Lower half of a pad drive's gearbox. Datum: output axis x=y=0, z up from the glass; mm.
- Robot's floor: top z=20, hole 16.4 on the axis; three 2.9 screw posts, top z=28, on R27.5 at 4/120/205°.
- Output bush 8×12×8, flange 16×2, flange underside z=22.
- Gear pin 2×18 at (15.75,−18.11), from z=21.2; its pinion starts at z=25.
- Output gear 41.6 across, z=26 to 31.
- Motor 27.7 across, axis along x at y=−36.69, z=34.5, face x=−3.5; boss 10, two M2.5 threads 16 apart across y.
- Worm bearing 3×7×3, same axis, x=26.3 to 29.3; thrust 33 N.
- Lid meets at z=31; 2.2 screws (11,23.6), (−24.9,7.6), (23,−48.1).
- Gear mesh 150 N; jam torque 2.9 N m; the lid is pulled up with 40 N.
- 100,000 a year.

The case must keep three axes in place under a 150 N mesh force, so it is moulded in glass-filled nylon, with 1.8 mm floor and walls.

Motor and worm bearing have to be in line. Both stand above the rim: the motor on a 2.5 mm wall, the bearing in a 10 mm wide post. One slide, moving along x, forms the motor's holes and the bearing's seat together. A shoulder behind the 7.02 mm seat takes the thrust one way, and a rib braces the post against the case's wall.

The bush is pressed into an 11.94 mm bore. The boss round it reaches down through the floor's hole and centres the drive. The pin sits in a 1.98 mm hole, 3.6 mm deep, in a boss that ends 0.2 mm under the pinion.

At a jam the three ears share 2.9 / 0.0275 = 105 N, and the lid's 40 N pull; 2.9 mm screws hold both.

CAD program (CadQuery, mm):

```python
"""Gear case."""

import math
import cadquery as cq

Z_BOTTOM = 18
WALL = 2
DRAFT = 1
BIG, SMALL = 2.9, 2.2  # thread-forming screws
PILOT, CLEAR, BOSS = {BIG: 2.3, SMALL: 1.8}, {BIG: 3.3, SMALL: 2.6}, {BIG: 6.4, SMALL: 5.2}
THIN = 1.8
SPUR_M = 0.6
PINION_TEETH = 12
GEAR_TEETH = 68
WORM_M = 0.5
WHEEL_TEETH = 64
WORM_PITCH_R = 2.5
HELIX = math.degrees(math.asin(WORM_M / (2 * WORM_PITCH_R)))
WHEEL_R = WORM_M * WHEEL_TEETH / 2 / math.cos(math.radians(HELIX))
PIN_ANGLE, PIN_REACH = -49, SPUR_M * (PINION_TEETH + GEAR_TEETH) / 2
PIN_X, PIN_Y = PIN_REACH * math.cos(math.radians(PIN_ANGLE)), PIN_REACH * math.sin(math.radians(PIN_ANGLE))
WORM_Y, Z_WORM, MOTOR_X = PIN_Y - WHEEL_R - WORM_PITCH_R, 34.5, -3.5  # the worm's axis, and the motor's face
MOTOR_D = 27.7
MOTOR_BOSS = 10
MOTOR_SCREW_R = 8
MOTOR_WALL = 2.5
WORM_BEARING = (3, 7, 3)
WORM_SHOULDER = 29.8
BEARING_SEAT = WORM_BEARING[1] + 0.02
BEARING_CLEAR = 5.4
BEARING_X = MOTOR_X + WORM_SHOULDER
CASE_R = 23.2
WHEEL_CASE_R = 19.2
Z_CASE = 20.2
Z_CASE_FLOOR = 22
Z_CASE_RIM = 31
EAR_T = 3
POST_W = 10
Z_POST = 39.2
MOTOR_WALL_W = 24.4
LOWER_BUSH = (8, 12, 8, 16, 2)
PRESS, PIN_PRESS = 0.06, 0.02  # by which a moulded seat is smaller than its bush, or its pin
Z_PINION = 25
Z_PIN = 21.2
PIN_D = 2
Z_PAN = 43


def belt(plan, wheels, grow=0.0):
    """The outline that runs anticlockwise round circles (x, y, r), grown by an offset; a negative r is a hollow curve."""
    wheels = [(x, y, r + grow) for x, y, r in wheels]
    runs = []
    for (xa, ya, ra), (xb, yb, rb) in zip(wheels, wheels[1:] + wheels[:1]):
        way = math.atan2(yb - ya, xb - xa)
        out = way - math.acos(max(-1, min(1, (ra - rb) / math.hypot(xb - xa, yb - ya))))
        c, s = math.cos(out), math.sin(out)
        runs.append(((xa + c * ra, ya + s * ra), (xb + c * rb, yb + s * rb)))
    plan = plan.moveTo(*runs[0][0])
    for (_, end), following in zip(runs, runs[1:] + runs[:1]):
        plan = plan.lineTo(*end).tangentArcPoint(following[0], relative=False)
    return plan.close()


def box_plan(x0, x1, y0, y1, r):
    return [(x0 + r, y0 + r, r), (x1 - r, y0 + r, r), (x1 - r, y1 - r, r), (x0 + r, y1 - r, r)]


def narrowing(z0, z1, draft):
    return abs(z1 - z0) * math.tan(math.radians(draft))


def prism(wheels, z0, z1, grow=0.0, draft=DRAFT):
    """Extrudes an outline from z0 to z1; it narrows on the way by the draft."""
    plan = belt(cq.Workplane("XY", origin=(0, 0, z0)), wheels, grow)
    return belt(plan.workplane(offset=z1 - z0), wheels, grow - narrowing(z0, z1, draft)).loft(ruled=True)


def post(at, d, z0, z1, draft=DRAFT):
    """A round boss or hole of diameter d at z0, which narrows toward z1."""
    return cq.Workplane(
        obj=cq.Solid.makeCone(
            d / 2, d / 2 - narrowing(z0, z1, draft), abs(z1 - z0), cq.Vector(*at, z0), cq.Vector(0, 0, z1 - z0)
        )
    )


def holes(places, d, z0, z1):
    return cq.Workplane("XY", origin=(0, 0, z0)).pushPoints(places).circle(d / 2).extrude(z1 - z0)


def slab(x0, x1, y0, y1, z0, z1, draft=DRAFT):
    less = 2 * narrowing(z0, z1, draft)
    return (
        cq.Workplane("XY", origin=((x0 + x1) / 2, (y0 + y1) / 2, z0))
        .rect(x1 - x0, y1 - y0)
        .workplane(offset=z1 - z0)
        .rect(x1 - x0 - less, y1 - y0 - less)
        .loft(ruled=True)
    )


def polar(r, *angles, about=(0, 0)):
    return [(about[0] + r * math.cos(math.radians(a)), about[1] + r * math.sin(math.radians(a))) for a in angles]


def lug(at, toward, r):
    """The plan of an ear that runs from a screw into the wall at another point."""
    return [(*at, r), (*toward, r)]


CASE_EARS = polar(27.5, 4, 120, 205)
LID_LUGS = [*zip(polar(CASE_R + 2.8, 65, 163), polar(CASE_R - 3, 65, 163)), ((23, -48.1), (22, -42))]
WORM_BAY = [(0.2, -12, 3), (0.2, WORM_Y - 10, 3), (30.3, WORM_Y - 3.2, 4.5), (PIN_X, PIN_Y, WHEEL_CASE_R)]
BEARING_POST = box_plan(BEARING_X + 0.1, BEARING_X + WORM_BEARING[2] + 1.5, WORM_Y - POST_W / 2, WORM_Y + POST_W / 2, 1)


def gear_room(z0, z1, grow):
    """The plan of case and lid, from the rim at z0 to z1."""
    return post((0, 0), 2 * (CASE_R + grow), z0, z1).union(prism(WORM_BAY, z0, z1, grow))


def along_worm(x, d, long, y=0.0):
    return cq.Workplane("YZ", origin=(x, WORM_Y + y, Z_WORM)).circle(d / 2).extrude(long)


def motor_holes(body):
    """For the motor's boss and screws, and the seat of the worm's bearing with its shoulder."""
    body = body.cut(along_worm(MOTOR_X, MOTOR_BOSS + 0.1, MOTOR_WALL + 0.2))
    for side in (-1, 1):
        body = body.cut(along_worm(MOTOR_X, 2.8, MOTOR_WALL + 0.2, side * MOTOR_SCREW_R))
    lead_in = cq.Solid.makeCone(
        BEARING_SEAT / 2 + 0.4, BEARING_SEAT / 2, 0.6, cq.Vector(BEARING_X, WORM_Y, Z_WORM), cq.Vector(1, 0, 0)
    )
    return (
        body.cut(along_worm(BEARING_X, BEARING_SEAT, WORM_BEARING[2]))
        .cut(along_worm(BEARING_X + WORM_BEARING[2], BEARING_CLEAR, 1.7))
        .cut(cq.Workplane(obj=lead_in))
    )


def make_gear_case():
    y0, y1 = WORM_Y - MOTOR_WALL_W / 2, WORM_Y + MOTOR_WALL_W / 2
    pin = (PIN_X, PIN_Y)

    case = gear_room(Z_CASE_RIM, Z_CASE, 0)
    case = case.union(slab(MOTOR_X - 0.3, MOTOR_X + MOTOR_WALL, y0, y1 + 3, Z_CASE_RIM, Z_CASE))
    for x, y in CASE_EARS:
        case = case.union(prism(lug((x, y), (0.7 * x, 0.7 * y), BOSS[BIG] / 2), Z_CASE_RIM, Z_CASE_RIM - EAR_T))
    for at, toward in LID_LUGS:
        case = case.union(prism(lug(at, toward, BOSS[SMALL] / 2 + 0.1), Z_CASE_RIM, Z_CASE_RIM - 8.3))
    case = case.cut(gear_room(Z_CASE_RIM, Z_CASE_FLOOR, -THIN))

    # the wall that carries the motor
    case = case.union(slab(MOTOR_X - 0.3, MOTOR_X + MOTOR_WALL, y0, y1, Z_CASE_RIM, Z_WORM + 7.3, 0.6))
    case = case.cut(slab(MOTOR_X - 1, MOTOR_X, y0 - 0.5, y1 + 0.5, Z_BOTTOM, Z_PAN, 0))
    # room for the motor's can
    case = case.cut(slab(MOTOR_X - 8, MOTOR_X, y1, WORM_Y + MOTOR_D / 2 + 0.1, Z_CASE, Z_CASE_RIM, -DRAFT))

    bearing_post = belt(cq.Workplane("XY", origin=(0, 0, Z_CASE_FLOOR - 0.5)), BEARING_POST, 0.1)
    case = case.union(bearing_post.extrude(Z_POST - Z_CASE_FLOOR + 0.5, taper=0.6))
    # braces the post against the wall
    case = case.union(
        slab(
            BEARING_X + 0.4, BEARING_X + WORM_BEARING[2] + 1.2,
            WORM_Y - POST_W / 2 - 1.9, WORM_Y,
            Z_CASE_FLOOR - 0.5, Z_CASE_RIM - 0.6, 0.6,
        )
    )

    case = (
        case.union(post((0, 0), LOWER_BUSH[3], Z_CASE, Z_BOTTOM - WALL))  # pilots in the hole of the robot's floor
        .cut(holes([(0, 0)], LOWER_BUSH[1] - PRESS, Z_CASE_FLOOR, Z_BOTTOM - WALL))
        .cut(post((0, 0), LOWER_BUSH[1] + 0.8, Z_CASE_FLOOR, Z_CASE_FLOOR - 0.5, 45))
        .union(post(pin, 3 * PIN_D, Z_CASE_FLOOR - 0.5, Z_PINION - 0.2))
        .cut(holes([pin], PIN_D - PIN_PRESS, Z_PINION - 0.2, Z_PIN))
        .cut(post(pin, PIN_D + 0.5, Z_PINION - 0.2, Z_PINION - 0.5, 45))
        .cut(holes(CASE_EARS, CLEAR[BIG], Z_CASE_RIM, Z_CASE_RIM - EAR_T))
        .cut(holes([at for at, _ in LID_LUGS], PILOT[SMALL], Z_CASE_RIM, Z_CASE_RIM - 7.1))
    )
    return motor_holes(case)


result = make_gear_case()
```
